- One half of a hollow elbow that joins a multirotor's hub to an arm. It is split along the upright middle plane; the other half is machined to match.
- Datum: lower bend, on the axis; x outward, y up, z out of the split.
- The axis runs level from x = −91 to 0, climbs at 45° to (66, 66), and runs level to x = 101.
- Outside, the whole elbow fits clamps and forks for a 26 × 34 mm section with 5 mm chamfers. Clamps, 8 mm wide, at x = −83 and −30, each with a 3 mm dowel from below at z = 5.
- A 19.9 × 25.9 mm tenon enters 32 mm at the outer end, with a 3 mm cross dowel at (89, 64.5).
- Inside: six 3.3 mm wires and thin leads. A 3 mm antenna nose enters below at x = −1; a 2 mm lead enters on the slope.
- Load: 160 N upward at x = 481.
- 240 a year.

A bent wire way cannot be bored, but from the split face a cutter reaches all of it. So the shell is milled from 7075: the outside and chamfers first, then the inside.

The basic channel is 26 mm high and 20 wide across both halves, which fits the tenon. Away from the clamps and the tenon, two stepped pockets thin the walls to 1.4 mm. Full walls stay where the clamps squeeze.

The weakest place is just outside the outer clamp, at x = −22. The moment there is 160 × 503 = 80 N m, and the closed pair of shells sees about 54 MPa, far below the alloy's yield.

Three countersunk M3 screws pass through 6.4 mm bosses at (−57, 0), (20, 20) and (50, 50), and hold the halves together. A 5 mm hole half way up the slope lets the thin lead in. The clamp dowel holes are reamed in a jig.

The part in build123d (millimetres):

```python
"""Crank shell."""

import math
from build123d import *

ROOT_Z, ARM_Z = 614, 680
RISE = ARM_Z - ROOT_Z  # the crank climbs at 45 degrees
ARM_H = 34
ARM_W = 26
ARM_EDGE = 5
ROOT_X = 88
KNEE_X = 179
JOINT_X = 280
CHANNEL_H, CHANNEL_W, BOSS_D = 26, 20, 6.4  # wire way in the crank
RELIEFS, RELIEF_R = [(22.6, 23.2), (31.2, 14.6)], 4.5  # height and width of the two steps that thin its walls
RELIEF_ROOT, RELIEF_KNEE = (-76, -37), (-22, 83)  # between the clamps, and from the outer clamp up the slope
SHELL_WALL = (ARM_W - RELIEFS[0][1]) / 2
SHELL_SCREWS = [(-57, 0), (20, 20), (50, 50)]
DRAIN_AT, DRAIN_D = 35, 5
DOWEL_X = 268
DOWEL_DROP = 1.5
LANES = (8.3, 5, -5, -8.3)
CLAMP_X = (96, 149)
CLAMP_PIN_Y = 5
STUB_X = 178
COAX_NOSE = 3
PITCH = {2.5: 0.45, 3: 0.5, 4: 0.7, 5: 0.8, 6: 1}
CLEAR = {2.5: 2.9, 3: 3.4, 4: 4.5, 5: 5.5}
Y = Vector(0, 1, 0)
Z = Vector(0, 0, 1)
HOLES = []


def level(spots, z):
    return [(x, y, z) for x, y in spots]


def blend(before, corner, after, radius):
    """Start, middle and end of the arc that rounds a corner."""
    a, b = (before - corner).normalized(), (after - corner).normalized()
    half = math.radians(a.get_angle(b)) / 2
    reach = radius / math.tan(half)
    return corner + a * reach, corner + (a + b).normalized() * (radius / math.sin(half) - radius), corner + b * reach


def rounded(corners):
    """A face from corners (x, y) or (x, y, radius)."""
    points = [Vector(c[0], c[1]) for c in corners]
    turns = [blend(points[k - 1], points[k], points[(k + 1) % len(points)], c[2]) if len(c) > 2 and c[2] else (points[k],) for k, c in enumerate(corners)]
    edges = []
    for turn, following in zip(turns, turns[1:] + turns[:1]):
        if len(turn) == 3:
            edges.append(Edge.make_three_point_arc(*turn))
        if (following[0] - turn[-1]).length > 1e-6:
            edges.append(Edge.make_line(turn[-1], following[0]))
    return Face(Wire(edges))


def hole(piece, spots, way, steps, **row):
    """Cuts holes of the half section steps (radius, depth) and enters them in the hole table."""
    tool = Solid.revolve(Face(Wire.make_polygon([(r, 0, z) for r, z in [(0, 0), *steps]])), 360, Axis.Z)
    HOLES.append(dict(row, spots=[tuple(s) for s in spots], way=tuple(way), before=piece.part))
    add([Plane(Vector(s), z_dir=way).location * tool for s in spots], mode=Mode.SUBTRACT)


def drill(piece, spots, way, d, depth, sink=0, blind=False):
    mouth = [(sink / 2, 0), (d / 2, (sink - d) / 2)] if sink else [(d / 2, 0)]
    hole(piece, spots, way, [*mouth, (d / 2, depth), (0, depth + 0.3 * d * blind)], kind="drill", d=d, depth=depth, sink=sink, blind=blind)


def tap(piece, spots, way, size, depth, blind=True):
    core, deep = size - PITCH[size], depth + 2 * PITCH[size]
    end = [(core / 2, depth), (core / 2, deep), (0, deep + 0.3 * core)] if blind else [(0, depth)]
    hole(piece, spots, way, [(size / 2, 0), (size / 2, depth), *end], kind="tap", d=size, depth=depth, blind=blind)


def ream(piece, spots, way, d, depth):
    hole(piece, spots, way, [(d / 2, 0), (d / 2, depth), (0, depth)], kind="ream", d=d, depth=depth, blind=False)


def round_holes(spots, d):
    with Locations(*spots):
        Circle(d / 2, mode=Mode.SUBTRACT)


def recess(spots, size):
    with Locations(*spots):
        Box(*size, mode=Mode.SUBTRACT)


def crank_edge(offset, past=0):
    """Corners of a line that follows the crank at an offset, from the root outward."""
    shift = offset * math.tan(math.radians(22.5))
    inner, outer = (8, 12) if abs(offset) > CHANNEL_H / 2 else (12, 8)
    low, high = (inner, outer) if offset > 0 else (outer, inner)
    return [(ROOT_X - KNEE_X - past, offset), (-shift, offset, low), (RISE - shift, RISE + offset, high), (JOINT_X - KNEE_X + past, RISE + offset)]


def relief_plan(height):
    """The pockets that thin a crank's walls, clear of its clamps and of the spigot's tenon."""
    h, (start, climb) = height / 2, RELIEF_KNEE
    edges = [[(start, s * h, RELIEF_R), crank_edge(s * h)[1], ((climb - s * h) * math.sqrt(0.5), (climb + s * h) * math.sqrt(0.5), RELIEF_R)] for s in (-1, 1)]
    add(rounded(edges[0] + edges[1][::-1]))
    with Locations((sum(RELIEF_ROOT) / 2, 0)):
        RectangleRounded(RELIEF_ROOT[1] - RELIEF_ROOT[0], height, RELIEF_R)


DRAIN = (DRAIN_AT - LANES[3] * math.sqrt(0.5), DRAIN_AT + LANES[3] * math.sqrt(0.5))  # drain and wire hole
side = 1

out, half = Z * side, ARM_W / 2
with BuildPart() as piece:
    with BuildSketch():
        add(rounded(crank_edge(-ARM_H / 2) + crank_edge(ARM_H / 2)[::-1]))
    extrude(amount=half * side)
    face = piece.faces().sort_by(Axis.Z)[-1 if side > 0 else 0]
    chamfer([e for e in face.edges() if e.bounding_box().size.X > 0.1], ARM_EDGE)
    with BuildSketch():
        add(rounded(crank_edge(-CHANNEL_H / 2, 1) + crank_edge(CHANNEL_H / 2, 1)[::-1]))
        round_holes(SHELL_SCREWS, BOSS_D)
    extrude(amount=CHANNEL_W / 2 * side, mode=Mode.SUBTRACT)
    for height, width in RELIEFS:
        with BuildSketch():
            relief_plan(height)
            round_holes(SHELL_SCREWS, BOSS_D)
        extrude(amount=width / 2 * side, mode=Mode.SUBTRACT)
    recess([(STUB_X - KNEE_X, -ARM_H / 2, 0)], (COAX_NOSE + 0.2, ARM_H / 4, COAX_NOSE + 0.2))  # the antenna's lead enters here
    ream(piece, [(DOWEL_X - KNEE_X, RISE - DOWEL_DROP, half * side)], -out, 3, half - CHANNEL_W / 2)
    ream(piece, [(x - KNEE_X, -side * ARM_H / 2, side * CLAMP_PIN_Y) for x in CLAMP_X], Y * side, 3, (ARM_H - CHANNEL_H) / 2)
    if side > 0:
        drill(piece, level(SHELL_SCREWS, half), -Z, CLEAR[3], half, sink=6.8)
        drill(piece, [(*DRAIN, half)], -Z, DRAIN_D, SHELL_WALL)
    else:
        tap(piece, level(SHELL_SCREWS, 0), -Z, 3, 8.5)

result = piece.part
```
